We need a stiffener for the inside corner where an end wall of a rover's equipment box meets the floor or the lid. The wall is 2 mm sheet, the floor and lid 1.5 mm, and the box is 766 mm wide inside.

Measure along the corner from its middle. Eight M3 screws come through the wall at ±40, ±202, ±350 and ±374, 7 mm from the floor or lid. Four more come through the floor or lid at ±100 and ±290, 12 mm from the wall. Under the lid, two further M3 screws at ±315, also 12 mm from the wall, must pass on into a plate that lies under the stiffener and brings in up to 5 N m from a panel post.

The screws are undone often, and nobody can hold a nut inside. Dry and dusty. Six a year, three to a box, the same piece at floor and lid: in both corners of the front wall, and in the upper one of the rear wall, through whose foot a beam of the frame passes.

The screws need threads in both directions, and the sheets are too thin to give them. A standard 20 × 20 × 3 mm angle in 6063-T6 does it: 3 mm holds six turns of an M3 thread, where the 1.5 mm sheet would hold three. Folding flanges on the sheets would save the part but leave the threads just as short.

The angle runs nearly the full inside width, so that it reaches the outermost wall screws. At 766 mm it would have no play between the side walls, and a cut a few tenths too long would jam there or push them apart. So it is sawn to 765 ± 0.5 mm, which leaves 0.5 to 1.5 mm of play; the last screws still sit about 8.5 mm from the ends. Eight holes are tapped in the wall leg and four in the other. The two at ±315 are 3.4 mm clearance holes, because those screws must pull the plate up against the angle. The hole pattern is symmetrical about the middle, so one piece fits at the floor in front and under the lid at either end. At the floor the two clearance holes simply stay empty.

The model, in build123d:

```python
"""End angle."""

from build123d import *

BOX_X = 385
SHEET = 2
INNER_X = BOX_X - SHEET
PLAY = 1  # between the side walls, both ends together
ANGLE = 20
ANGLE_T = 3
EDGE = 7
INSET = 12
END_SCREWS, END_LID_SCREWS = (-374, -350, -202, -40, 40, 202, 350, 374), (-290, -100, 100, 290)
GUSSET_SCREWS = [(INSET, 30), (68, INSET)]
CLEAR = {3: 3.4, 4: 4.5, 5: 5.5, 6: 6.6}
DOWN = (Align.CENTER, Align.CENTER, Align.MAX)


def outline(corners):
    """A flat shape through corners (x, y). A third number rounds that corner; a negative one chamfers it."""
    with BuildSketch() as shape:
        Polygon(*[c[:2] for c in corners], align=None)
        for x, y, size in (c for c in corners if len(c) > 2):
            corner = shape.vertices().sort_by_distance((x, y, 0))[0]
            fillet(corner, size) if size > 0 else chamfer(corner, -size)
    face = shape.sketch.face()
    return face if face.normal_at().Z > 0 else -face


def facing(at, normal):
    """A place on a face; holes go in against its normal."""
    return Plane(origin=at, z_dir=normal).location


def drilled(d, depth):
    Cylinder(d / 2, depth, align=DOWN, mode=Mode.SUBTRACT)


def angle_section(leg):
    return outline([(0, 0), (ANGLE, 0), (ANGLE, ANGLE_T), (ANGLE_T, ANGLE_T), (ANGLE_T, leg), (0, leg)])


length = 2 * INNER_X - PLAY  # sawn to ± 0.5
wall_screws = END_SCREWS
deck_screws = END_LID_SCREWS
passing = [(3, INNER_X - GUSSET_SCREWS[1][0])]
leg = ANGLE
wall_at = EDGE

with BuildPart() as bar:
    extrude(angle_section(leg), amount=length / 2, both=True)
    with Locations(*[facing((0, wall_at, z), (-1, 0, 0)) for z in wall_screws]):
        drilled(3, ANGLE_T)
    with Locations(*[facing((INSET, 0, z), (0, -1, 0)) for z in deck_screws]):
        drilled(3, ANGLE_T)
    for d, z in passing:  # screws that go on into the plate under the angle
        with Locations(*[facing((INSET, 0, s * z), (0, -1, 0)) for s in (-1, 1)]):
            drilled(CLEAR[d], ANGLE_T)

result = bar.part
```
